A steered wheel hangs on an upright 8 mm steel plate, 212 mm wide. By itself the plate is too soft sideways, and the wheel's leads run bare behind it. Design what stiffens it and guards them. 100 a year.

Heights are from the ground; depth is measured inboard from the plate's inboard face.
- The axle is at 280. Below it the upright plate ends in a half round of 106 mm radius. A horizontal plate closes the top at 578; it reaches 74 mm deep, and the leads pass through it between 3 and 53 mm deep.
- The wheel drive is pushed in from inboard. Its flange, 184 mm across and 12 mm thick, is bolted to the upright plate. Its terminal box is 88 mm wide and reaches 380; its sockets end at 398. They are plugged in by hand afterwards.
- Wheel load is 4.5 kN, 154 mm outboard of your datum. Ruts push the tyre with 2 kN sideways at the ground.

Mud, stones and water all round.

A channel welded to the plate makes a closed box, stiff sideways, with the leads inside. It is folded from 5 mm S355, 200 mm wide and 68 mm deep. That leaves 6 mm beside it on the plate and behind it under the top, for fillet welds. At its lowest ends, at 255, the plate's round leaves only 3 mm, so the weld is smaller there.

The back is open for the drive: a 192 mm round for the flange, and above it a window 110 mm wide up to 505, through which a hand reaches the plugs. Left open, this window bares the plugs and leads to mud and stones from 398 to 505. So the back has four M5 threads, 65 mm to each side of the middle at 400 and 515, for a 2 mm steel cover, 150 mm wide, from 385 to 525. It laps the back by 20 mm at its sides and top, and goes on after the plugs, with M5 x 10 screws and thread lock. Below it, 5 mm above the terminal box and 11 mm on each side of the box stay open, and let water out. The cover is a piece of its own, which the leg's designer is asked to add; the leg mustn't run without it.

The folded part ends at 355. Below it only the flanks run on, as toes to 255 on both sides of the flange, tapering from 45 to 12 mm deep. The weakest section is at their root. 2 kN x 355 mm and 4.5 kN x 156 mm add up to 1.4 kNm, which gives about 183 MPa. A sharp corner there would crack first, so the toes leave the back in a 15 mm radius.

The part in CadQuery (millimetres):

```python
"""Leg channel. z = 0 lies 355 above the ground, y = 0 is the plate's inboard face, and -y points inboard."""

import cadquery as cq

AXLE_Z = 280
COLLAR_Z = 578
CHANNEL_W, CHANNEL_DEEP, CHANNEL_T, CHANNEL_Z, TOE_Z, TOE_DEEP = 200, 68, 5, 355, 255, 12  # its flanks run down past the axle
TOE_ROOT, TOE_ROOT_R = 45, 15  # the toes leave the folded back in a wide radius
DRIVE_FLANGE_D = 184
PLUG_WINDOW_W, PLUG_WINDOW_Z = 110, 505  # a hand reaches the plugs through the leg's back
PLUG_COVER_SCREWS, PLUG_COVER_CORE = [(x, z) for x in (-65, 65) for z in (400, 515)], 4.2  # tapped M5, for the cover that closes the window


def bent_block(width, deep, radius):
    """Block from y = 0 inboard, with its two inboard upright edges rounded."""
    return (
        cq.Workplane("XY", origin=(0, -deep, 0))
        .box(width, deep, COLLAR_Z - CHANNEL_Z, centered=(True, False, False))
        .edges("|Z and <Y")
        .fillet(radius)
    )


half, flat, toe = CHANNEL_W / 2, CHANNEL_DEEP - 2 * CHANNEL_T - 1, TOE_Z - CHANNEL_Z
channel = bent_block(CHANNEL_W, CHANNEL_DEEP, 2 * CHANNEL_T + 1).cut(
    bent_block(CHANNEL_W - 2 * CHANNEL_T, CHANNEL_DEEP - CHANNEL_T, CHANNEL_T + 1)
)

# toes on both sides of the drive's flange
for x in (-half, half - CHANNEL_T):
    channel = channel.union(
        cq.Workplane("YZ", origin=(x, 0, 0))
        .polyline([(0, CHANNEL_T), (-flat, CHANNEL_T), (-flat, 0), (-TOE_ROOT, 0), (-TOE_DEEP, toe), (0, toe)])
        .close()
        .extrude(CHANNEL_T)
        .edges(cq.selectors.NearestToPointSelector((x + CHANNEL_T / 2, -TOE_ROOT, 0)))
        .fillet(TOE_ROOT_R)
    )

# the drive's flange and terminal box pass under it, and its plugs go in above them
back = cq.Workplane("XZ", origin=(0, -CHANNEL_DEEP, 0))
flange = back.pushPoints([(0, AXLE_Z - CHANNEL_Z)]).circle(DRIVE_FLANGE_D / 2 + 4).extrude(-CHANNEL_T)
window = (
    back.pushPoints([(0, (AXLE_Z + PLUG_WINDOW_Z) / 2 - CHANNEL_Z)])
    .rect(PLUG_WINDOW_W, PLUG_WINDOW_Z - AXLE_Z)
    .extrude(-CHANNEL_T)
    .edges("|Y")
    .fillet(25)
)
screws = (
    back.pushPoints([(x, z - CHANNEL_Z) for x, z in PLUG_COVER_SCREWS])
    .circle(PLUG_COVER_CORE / 2)
    .extrude(-CHANNEL_T)
)

result = channel.cut(flange).cut(window).cut(screws)
```
